Last pinion in a servo's gear train. It turns freely on a fixed, hardened pin of 1.98 mm, greased, at up to 280 rpm.

Take the top of the gear below it on the same pin as zero. The output gear that it drives has 32 teeth, module 0.5, 20°, shift -0.4, lies 10.5 mm away and spans 0.25 to 4.45. The pinion also has to carry a separate steel wheel, 2.4 mm wide, between 4.7 and 7.1, and take its torque. A bush face closes the space at 7.15.

The torque is 0.89 N·m at stall. The ratio is 3.2:1. Our shop can't grind a bore under 3 mm.

At 0.89 N·m on a 2.5 mm pitch radius the teeth carry at most 356 N, so the pinion is 16MnCr5, hobbed and case-hardened.

The ratio gives ten teeth. So few would be badly undercut, so they are shifted out by 0.4 module; the tips are turned to 6.25 mm to keep a land.

The wheel needs a drive that can't slip. Over the last 2.4 mm the same teeth are turned down to 5.4 mm, and the wheel sits on them as on a spline. A small cone at that end leads it on. No extra key is cut, and the hob runs straight through.

The bore is 2 mm, reamed before hardening because it can't be ground afterwards. It leaves 1.07 mm of steel under the tooth roots. The length of 7.05 mm leaves 0.1 mm in all for end play.

The part in CadQuery (millimetres):

```python
"""Third pinion, drawn upside down: z = 0 is its wheel end, at 7.1 in the brief, and z = 7.05 its lower end, at 0.05.

The heights named _Z count upward, from 2.8 below the brief's zero.
"""

import math
import cadquery as cq

LEAD_IN = 0.2
PRESSURE_ANGLE, BACKLASH = 20, 0.015  # each tooth is thinned by this


class Teeth:
    def __init__(self, module, count, shift, topped=0, thinned=BACKLASH):
        self.module = module
        self.count = count
        self.shift = shift
        self.topped = topped  # turned off the tips, in modules, so that they keep a land
        self.thinned = thinned


PINION_3 = Teeth(0.5, 10, 0.4, 0.15)
ROOT_ROUND = 0.3  # height of the rounded root, in modules
WHEEL_3_W = 2.4
OUTPUT_W = 4.2
STUB_3 = 5.4
END_PLAY = 0.05
WHEEL_GAP = 0.25
PIN_BORE = 2  # too small for the grinder: reamed soft, plugged in the furnace, and lapped once the wheel is on
PIN_LEAD_IN = 0.15
BUSH_PROUD = 0.15
SEAM_GAP = 0.4
DECK_Z = -SEAM_GAP
GEAR_1_Z = DECK_Z + BUSH_PROUD + END_PLAY
PINION_1_L = 3
GEAR_3_Z = GEAR_1_Z + PINION_1_L + END_PLAY
OUTPUT_Z = GEAR_1_Z + PINION_1_L + WHEEL_GAP
BELL_Z = OUTPUT_Z + OUTPUT_W
WHEEL_3_Z = BELL_Z + WHEEL_GAP
GEARS_TOP_Z = WHEEL_3_Z + WHEEL_3_W


def polar(r, degrees):
    return r * math.cos(math.radians(degrees)), r * math.sin(math.radians(degrees))


def tip_d(teeth):
    return teeth.module * (teeth.count + 2 + 2 * teeth.shift - 2 * teeth.topped)


def root_d(teeth):
    return teeth.module * (teeth.count - 2.5 + 2 * teeth.shift)


def gear_outline(teeth):
    """Involute spur teeth, the first on +X."""
    alpha = math.radians(PRESSURE_ANGLE)
    base = teeth.module * teeth.count / 2 * math.cos(alpha)
    top, foot, pitch = tip_d(teeth) / 2, root_d(teeth) / 2, 360 / teeth.count
    thick = (math.pi / 2 + 2 * teeth.shift * math.tan(alpha) - teeth.thinned / teeth.module) / teeth.count

    def half(r):
        roll = math.acos(min(1, base / r))
        return math.degrees(thick + math.tan(alpha) - alpha - math.tan(roll) + roll)

    low = foot + ROOT_ROUND * teeth.module
    flank = [low + (top - low) * k / 5 for k in range(6)]
    outline = cq.Workplane("XY")
    for a in (k * pitch for k in range(teeth.count)):
        outline = (
            outline.spline([polar(r, a - half(r)) for r in flank])
            .threePointArc(polar(top, a), polar(top, a + half(top)))
            .spline([polar(r, a + half(r)) for r in reversed(flank)])
            .threePointArc(polar(foot, a + pitch / 2), polar(low, a + pitch - half(low)))
        )
    return outline.close()


def pinion(teeth, length, stub, stub_l):
    """A pinion whose teeth are turned down from z = 0 to stub_l, where its wheel sits."""
    r = stub / 2
    turned = (
        cq.Workplane("XZ")
        .polyline([(r - 2 * LEAD_IN, -LEAD_IN), (stub, -LEAD_IN), (stub, stub_l), (r, stub_l), (r, LEAD_IN)])
        .close()
        .revolve(360, (0, 0), (0, 1))
    )
    return gear_outline(teeth).extrude(length).cut(turned)


teeth = PINION_3
length = GEARS_TOP_Z - GEAR_3_Z
stub = STUB_3
stub_l = WHEEL_3_W

result = (
    pinion(teeth, length, stub, stub_l)
    .faces(">Z")
    .workplane(origin=(0, 0, length))
    .cskHole(PIN_BORE, PIN_BORE + 2 * PIN_LEAD_IN, 90)
)
```
